The pressure tube of a short hydraulic cylinder that ejects castings.

- Piston: 70 mm, 40 long, with a polyurethane seal. Stroke 65 at 140 mm/s.
- Each end is closed by a head with a 70 mm spigot, 10 long, which carries an O-ring.
- Piston and heads meet at both ends of the stroke.
- Four 12 mm tie rods on a 102 mm circle clamp the heads together, outside this part.
- Oil pressure 13 MPa, from zero at every shot.
- Water and release agent outside.
- 120 a year.

Length follows from what must fit inside: 65 of stroke, 40 of piston and two spigots of 10 make 125 mm.

The tie rods leave 90 mm clear between them. I take 83 outside, so the wall is 6.5 and 3.5 mm of air remains to each rod. At 13 MPa the hoop stress is 13 × 70 / (2 × 6.5) = 70 MPa. That is low for S355, as it should be for a load that returns at every shot.

The stock is cylinder tube 85 outside, as 83 is not a stocked size. It is cut off, turned to 83, faced square and honed. The ends must be square because the tie rods clamp the heads against them. Honing gives the seal its surface. The 1 mm chamfers lead the O-rings and the piston seal in. There are no ports or threads: the heads have those.

CAD program (build123d, mm):

```python
"""Ejector barrel."""

from build123d import *

CUT = Mode.SUBTRACT
HERE = (Location(),)
LOW = (Align.CENTER, Align.CENTER, Align.MIN)


def on(places, spots):
    return [place * spot for place in places for spot in spots]


EJECT_STROKE = 65
CROSS_STROKE = 227.5
EJECT_BORE = 70
PISTON_L = 40
SPIGOT = 10
CLAMP_BARREL, EJECT_BARREL = [stroke + PISTON_L + 2 * SPIGOT for stroke in (CROSS_STROKE, EJECT_STROKE)]


def boss(d, z0, z1, places=HERE, mode=Mode.ADD):
    """A round from z0 to z1 at each place."""
    with Locations(*on(places, [Pos(0, 0, (z0 + z1) / 2)])):
        Cylinder(d / 2, abs(z1 - z0), mode=mode)


def bore(d, z0, z1, places=HERE):
    boss(d, z0, z1, places, CUT)


outside = EJECT_BORE + 13
inside = EJECT_BORE
length = EJECT_BARREL
edge = 1

with BuildPart() as piece:
    Cylinder(outside / 2, length, align=LOW)
    bore(inside, 0, length)
    if edge:
        chamfer(piece.edges().filter_by(GeomType.CIRCLE), edge)

result = piece.part
```
